We need the spring contact for pins 2, 4, 6 and 8 of an RJ45 socket: 1.92 million a year. Depths run back from the plane where the plug's body stops, heights up from the circuit board.

The plug presses the contact down just in front of that plane. It must push back with at least 1 N and carry 0.5 A. A comb, 0 to 1.0 deep, guides it in a slot 0.58 wide at the front, with a roof at height 5.8 that holds it preloaded. The plug's nose reaches 2.3 deep, above height 7.2.

Its foot stands 5.4 deep and 1.02 to one side, in a plastic insert 1.3 high with a 0.90 x 0.42 slot, then in a 0.8 mm hole through the 1.6 mm board. Against crosstalk, pins 2, 4 and 6 must swap columns with the next pin, whose arm comes the other way; that arm's top is 6.9 high at the crossing, 4.1 deep.

A preloaded spring this small needs a high yield and good conduction, so it is spring-temper phosphor bronze, 0.45 thick and 0.48 wide at the plug. The current density there is 0.5 / 0.216 = 2.3 A/mm². It is gold plated.

Held under the comb's roof, the arm slopes up rearward at 15 degrees. If it ran on straight it would meet its neighbour at the crossing. So at 2.4 deep, behind the plug's nose, it turns up at 60 degrees and arches over to 8.4 high, 0.8 mm or more above the neighbour, while it steps 1.02 sideways. The arch also adds spring length. I estimate 1.05 to 2.05 N over the plug's tolerance, still to be tested.

That counts on a preload. The spring gives about 0.6 mm per newton. Made to the shape in which the roof holds it, it would press with only about 0.3 N at the least, against the 1 N needed. So the arch is bent 5 degrees less, to 145 degrees. The free arm, which the model shows, slopes at 10 degrees and stands about 0.45 mm higher at the plug. The roof then holds it with 0.45 / 0.6 = 0.75 N, and the least force is 0.3 + 0.75 = 1.05 N.

The upright leg has barbs 1.0 wide that bite 0.05 a side into the insert's slot. A 1.3 wide shoulder stops on its top, and the tail passes 1.5 below the board for solder. A progressive die makes it from strip, with inside bend radii of twice the thickness.

The model, in CadQuery:

```python
"""Short contact, drawn free, before the comb's roof holds it down. It arches over its long neighbour.

y = 0 lies 6.6 in front of the plane where the plug stops, and depth runs toward -y; z = 0 is the board's top.
"""

from math import cos, radians, tan
import cadquery as cq

PLATE_T = 1.5
BEZEL_T = 2.8
JACK_H = 16
JACK_REAR = -14.5
FACE = PLATE_T + BEZEL_T
PLUG_STOP = FACE - 10.9
COMB_Z = (4.3, 5.8)
TAIL_L = 3.1
INSERT_H = 1.3
CONTACT_W, CONTACT_T, CONTACT_R, CONTACT_PITCH, CONTACT_SLOPE = 0.48, 0.45, 0.9, 1.02, 10
CONTACT_TIP, CONTACT_NOSE, CONTACT_KNEE, CONTACT_RISE = -4.75, -5.3, -9.03, 55
CONTACT_LIFT = 0.39  # preload: the free arm's top stands so far above the front edge of the comb's roof, which presses it down to a slope of 15 degrees
CONTACT_ROWS, JOGS, CROSSING = (-13.8, -12), (-CONTACT_PITCH, CONTACT_PITCH), (-9.9, -11.5)  # 2, 4 and 6 cross over 3, 5 and 7 against crosstalk
ROOT_W = 0.62
ROOT_END = -8.6
BARB_W = 1
BARB_Z = 0.7
STOP_W = 1.3
STOP_H = 0.4


def bent(points, t, r):
    """Section of a sheet of thickness t along its middle line, with inside bend radius r."""
    points = [cq.Vector(*p) for p in points]
    runs = [(b - a).normalized() for a, b in zip(points, points[1:])]

    # where the middle line starts, enters and leaves each bend, and ends
    stations = [(points[0], runs[0])]
    for corner, a, b in zip(points[1:], runs, runs[1:]):
        reach = (r + t / 2) * tan(a.getAngle(b) / 2)
        stations += [(corner - a * reach, a), (corner + b * reach, b)]
    stations.append((points[-1], runs[-1]))

    left = [(p.x - d.y * t / 2, p.y + d.x * t / 2) for p, d in stations]
    right = [(p.x + d.y * t / 2, p.y - d.x * t / 2) for p, d in stations][::-1]

    section = cq.Workplane("YZ").moveTo(*left[0])
    for start, end in zip(left[1:-1:2], left[2:-1:2]):
        section = section.lineTo(*start).tangentArcPoint(end, relative=False)
    section = section.lineTo(*left[-1]).lineTo(*right[0])
    for start, end in zip(right[1:-1:2], right[2:-1:2]):
        section = section.lineTo(*start).tangentArcPoint(end, relative=False)
    return section.lineTo(*right[-1]).close()


def both_sides(half):
    """The points of a right half, followed by their mirror images."""
    return half + [(-x, z) for x, z in half[::-1]]


def on_contact(y):
    """The point (y, z) in the middle of a contact's free, sloping arm."""
    return y, COMB_Z[1] + CONTACT_LIFT - CONTACT_T / 2 / cos(radians(CONTACT_SLOPE)) + (PLUG_STOP - y) * tan(radians(CONTACT_SLOPE))


def make_contact(arm, jog):
    """Nose, arm and upright leg. The arm steps aside by jog; the leg's shoulder stops on the insert."""
    row, nose = arm[-1][0], on_contact(CONTACT_NOSE)
    plan = [(0, 0, CONTACT_W), (0, ROOT_END + 0.3, CONTACT_W), (0, ROOT_END, ROOT_W), (0, CROSSING[0], ROOT_W), (jog, CROSSING[1], ROOT_W), (jog, JACK_REAR, ROOT_W)]
    sheet = bent(
        [(CONTACT_TIP, nose[1] + CONTACT_NOSE - CONTACT_TIP), nose, *arm, (row, INSERT_H)], CONTACT_T, CONTACT_R
    ).extrude(2 * CONTACT_PITCH, both=True)
    outline = (
        cq.Workplane("XY")
        .polyline([(x - w / 2, y) for x, y, w in plan] + [(x + w / 2, y) for x, y, w in plan[::-1]])
        .close()
        .extrude(JACK_H)
    )
    leg = (
        cq.Workplane("XZ", origin=(jog, row + CONTACT_T / 2, 0))
        .polyline(both_sides([(CONTACT_W / 2, -TAIL_L), (CONTACT_W / 2, 0), (BARB_W / 2, BARB_Z), (ROOT_W / 2, BARB_Z), (ROOT_W / 2, INSERT_H),
                              (STOP_W / 2, INSERT_H), (STOP_W / 2, INSERT_H + STOP_H)]))
        .close()
        .extrude(CONTACT_T)
    )
    return sheet.intersect(outline).union(leg)


knee, row = on_contact(CONTACT_KNEE), CONTACT_ROWS[1]

result = make_contact([knee, (row, knee[1] + (CONTACT_KNEE - row) * tan(radians(CONTACT_RISE)))], JOGS[1])
```
